Spray tank for a drone: 22 L of crop chemicals plus some air, vented, lifted out by hand for rinsing. 200 a year, so no injection mould.

Datum: the middle of its standing face, y aft. Eight pads carry it at (±132, -130), (±122, 110), (±40, 251) and (±40, -251). Part of it hangs through a frame opening, 228.6 x 244.6 mm with 50.3 mm corners, centred at y = -90. Two 2 mm keepers hold it down: tips at x = ±107, undersides 62 mm below datum, 46 mm long about y = -28.

Below the frame, stay between y = -217 and 36 and within 230 mm of datum; from 165 mm down, stay aft of y = -200, clear of the pumps' hose ports, and leave room for the hoses that run aft and down from them. Above, stay within x = ±290, y = ±310 and 200 mm of height.

The filler ring is 116 mm across with a 99.8 mm spigot. Two bungs, 30 mm across with 19.8 mm spigots, take outlet and level sensor; they belong at the lowest point, 38 mm apart. Ring and bungs come in the tank's own plastic, for welding.

Polypropylene resists the chemicals and welds to the ring and bungs. At 200 a year I choose rotational moulding: its two-part mould is cheap, and it makes a closed hollow body in one piece, here with a 3 mm wall. It holds 23.2 L, so 22 L leave 5% of air.

As drawn, the sump is 228 by 244 mm and clears the opening by 0.3 mm on each side. Its sides have a waist 8 mm deep. The keepers reach 7 mm over the ledge there, with 0.3 mm of play in height.

Those gaps are too small for rotational moulding, which holds about ±1%: a sump can come out 2.4 mm longer and jam in the opening, and a ledge 0.6 mm higher and block the keepers. Before the mould is made, the sump must shrink to 226 by 242 mm and the ledge drop by 0.5 mm. The keepers then still reach 6 mm over it, and the tank loses 0.2 L of its air.

From 152 mm down the sump tapers to a floor of 120 by 124 mm at 214 mm, so the last liquid gathers over the two 20 mm ports.

On top, a hollow handle is moulded in, with a grip about 38 mm wide and 26 mm deep. The finger gap under it means that the mould must part left and right, but the deck there is drawn about 4 mm lower in the middle than toward the sides, and would catch both halves. Before the mould is made, the middle must be raised by 5 mm, so that the deck falls from there to both sides, and the grip by 10 mm, which leaves some 38 mm for gloved fingers. The 116 mm neck leans 8° aft, and its 100 mm mouth is cut after moulding, like the ports.

The part in build123d (millimetres); this model still lacks the changes to the sump, ledge, deck and grip:

```python
"""Tank."""

import math
from functools import cache
from build123d import *

ARM_Z, FRAME_H, PLATE_T = 449, 50, 2
FLOOR_Z, ROOF_Z = ARM_Z - FRAME_H / 2, ARM_Z + FRAME_H / 2
BELLY_Z, DECK_Z = FLOOR_Z - PLATE_T, ROOF_Z + PLATE_T
FRAME_X = 163
PAD_T = 6
TANK_Z, TANK_WALL, TANK_EDGE = DECK_Z + PAD_T, 3, 5
TANK_ROWS = [(-283, 52, 23, 42, 32, 34, 34), (-282, 80, 35, 66, 48, 50, 50), (-274, 104, 44, 87, 59, 61, 61), (-259, 120, 49, 101, 67, 69, 70), (-239, 133, 53, 112, 75, 79, 82), (-213, 146, 57, 122, 85, 91, 99),
             (-182, 158, 59, 131, 95, 101, 117), (-152, 167, 60, 137, 99, 104, 129), (-130, 172, 60, 138, 98, 102, 121), (-105, 161, 59, 135, 98, 97, 96), (-75, 155, 58, 134, 93, 89, 86),
             (-38, 151, 58, 132, 93, 90, 88), (0, 148, 56, 126, 94, 97, 97), (38, 145, 54, 120, 88, 110, 120), (85, 143, 54, 117, 82, 107, 118), (132, 143, 53, 119, 81, 101, 106),
             (162, 161, 51, 131, 82, 99, 103), (198, 149, 56, 124, 84, 99, 101), (230, 130, 70, 114, 92, 103, 105), (252, 118, 83, 107, 99, 107, 109), (264, 108, 83, 98, 98, 105, 106),
             (269, 92, 76, 83, 90, 97, 98)]
HANDLE_ROWS = [(-225, 30, 60, 15), (-192, 38, 82, 22), (-157, 33, 105, 25), (-120, 23, 125, 18), (-72, 19, 133, 13), (-22, 19, 131, 13), (20, 23, 122, 16), (60, 32, 103, 21), (105, 34, 86, 21)]
NECK_Y = 146
NECK_LEAN = 8
NECK_D = 116
NECK_TOP = 117
NECK_MOUTH = 100
HANDLE_BLEND = 9
NECK_BLEND = 4
SUMP_W, SUMP_L, SUMP_Y, SUMP_R, SUMP_SIDE, SUMP_EDGE, SUMP_WAIST, KEEL, KEEL_Y, KEEL_DEPTH = 228, 244, -90, 50, 152, 12, 8, (120, 124), -42, 214
TANK_PORTS = [(0, -78), (0, -40)]
TANK_PORT_D = 20
CUT = Mode.SUBTRACT
UP = (0, 0, 1)
ALONG_Y = Plane.XZ  # sketch x, y = x, z; its normal is -y


def sin(angle):
    return math.sin(math.radians(angle))


def cos(angle):
    return math.cos(math.radians(angle))


def outline(corners, plane=Plane.XY):
    """A sketch of straight lines; a third number rounds that corner."""
    if sum(a[0] * b[1] - a[1] * b[0] for a, b in zip(corners, corners[1:] + corners[:1])) < 0:
        corners = corners[::-1]
    with BuildSketch(plane) as sketch:
        with BuildLine():
            Polyline(*[c[:2] for c in corners], close=True)
        make_face()
        for x, y, *radius in corners:
            if radius:
                fillet(sketch.vertices().sort_by_distance((x, y, 0))[0], radius[0])
    return sketch.sketch


def oblong(width, height, radius=0, at=(0, 0)):
    """The corners of a rectangle."""
    return [(at[0] + sx * width / 2, at[1] + sy * height / 2, radius)[:3 if radius else 2] for sx, sy in ((-1, -1), (1, -1), (1, 1), (-1, 1))]


def turned(profile, at=(0, 0, 0), way=UP, mode=Mode.ADD):
    """Revolves (radius, height) corners about the line through at."""
    across = Plane(at, z_dir=way).x_dir
    revolve(outline(profile, Plane(at, x_dir=across, z_dir=across.cross(Vector(way)))), Axis(at, way), mode=mode)


def hole(diameter, at, way, depth, lead=0):
    """A flat-bottomed hole, with a lead-in chamfer at its mouth."""
    r = diameter / 2
    turned([(0, 0), *([(r + lead, 0), (r, lead)] if lead else [(r, 0)]), (r, depth), (0, depth)], at, way, CUT)


NECK = Plane((0, NECK_Y, NECK_TOP), x_dir=(1, 0, 0), z_dir=(0, sin(NECK_LEAN), cos(NECK_LEAN)))  # the top of the neck, which leans aft


def tank_section(y, half, belt, shoulder_x, shoulder_z, deck, spine):
    side = [(half - 14, -6), (half - 6, -2), (half, 2), (half, 0.3 * belt + 5), (half - 1, 0.7 * belt), (half - 2, belt + 4), (shoulder_x, shoulder_z),
            (0.62 * shoulder_x, (shoulder_z + 2 * deck) / 3), (0.3 * shoulder_x, deck), (0.14 * shoulder_x, spine)]
    poles = [(x, y, z) for x, z in side + [(-x, z) for x, z in side[::-1]]]
    spans = len(poles) - 3
    return Wire([Edge.make_bspline(poles, [0, 0, 0, *range(spans + 1), spans, spans, spans], 3), Edge.make_line(poles[-1], poles[0])])


@cache
def tank_deck(wall):
    """The part above the frame: what lies under a skin that is lofted through rows, eased into each other."""
    eased = [[p + (q - p) * t for p, q in zip(a, b)] for a, b in zip(TANK_ROWS, TANK_ROWS[1:]) for t in (0.25, 0.75)]
    skin = Solid.make_loft([tank_section(*row) for row in (TANK_ROWS[0], *eased[1:-1], TANK_ROWS[-1])]).faces().sort_by(SortBy.AREA)[-1]
    if wall:
        skin = Solid.thicken(skin, -wall).faces().filter_by(GeomType.OFFSET).sort_by(SortBy.AREA)[-1]
    front, rear = TANK_ROWS[0][0] + wall + 0.5, TANK_ROWS[-1][0] - wall - 0.5
    block = Solid.make_box(4 * FRAME_X, rear - front, 2 * NECK_TOP, Plane((-2 * FRAME_X, front, wall)))
    block = block.fillet(TANK_EDGE - wall, block.edges().filter_by(Axis.X).group_by(Axis.Z)[0])
    return min(block.split(skin, Keep.ALL), key=lambda part: part.volume)


@cache
def tank_body(wall):
    """The tank's outside; with a wall, its inside, which takes 23.2 L."""
    ledge, slant = TANK_Z - BELLY_Z + PLATE_T + 0.3, 0.4 * wall
    # depth and inset of the sump: a flare under the deck, then in each side the waist whose ledge the keepers lie on
    levels = [(-8, -11), (3 - slant, 0), (ledge - 2 * SUMP_WAIST - slant, 0), (ledge - SUMP_WAIST - slant, SUMP_WAIST), (ledge - 1 + slant, SUMP_WAIST),
              (ledge + wall, SUMP_WAIST - 1 - wall + slant), (ledge + 0.7 + wall, 0), (SUMP_SIDE - slant, 0)]
    with BuildPart() as body:
        add(tank_deck(wall))
        for y, half, z, depth in HANDLE_ROWS:
            with BuildSketch(ALONG_Y.offset(-y)), Locations((0, z)):
                Ellipse(half - wall, depth - wall * (1 + 0.2 * (z < 125)))
        loft()
        fillet(body.edges(Select.NEW), HANDLE_BLEND + wall)
        turned([(0, -NECK_TOP / 2), (NECK_D / 2 - wall, -NECK_TOP / 2), (NECK_D / 2 - wall, -wall, TANK_EDGE - wall), (0, -wall)], NECK.origin, NECK.z_dir)
        fillet(body.edges(Select.NEW), NECK_BLEND + wall)
        sections = [outline(oblong(SUMP_W - 2 * (inset + wall), SUMP_L - 2 * (min(inset, 0) + wall), SUMP_R - min(inset, 0) - wall, (0, SUMP_Y)), Plane.XY.offset(-depth)) for depth, inset in levels]
        sections.append(outline(oblong(KEEL[0] - 2 * slant, KEEL[1] - 3 * slant, 20, (0, KEEL_Y - 0.7 * slant)), Plane.XY.offset(wall - KEEL_DEPTH)))
        loft(sections, ruled=True)
        fillet(body.edges().filter_by_position(Axis.Z, slant - SUMP_SIDE - 0.01, slant - SUMP_SIDE + 0.01), SUMP_EDGE - wall)
    return body.part


with BuildPart() as tank:
    add(tank_body(0))
    add(tank_body(TANK_WALL), mode=CUT)
    hole(NECK_MOUTH, NECK.offset(1).origin, -NECK.z_dir, 2 * TANK_WALL)
    for x, y in TANK_PORTS:
        hole(TANK_PORT_D, (x, y, -KEEL_DEPTH - 1), UP, 2 * TANK_WALL)

result = tank.part
```
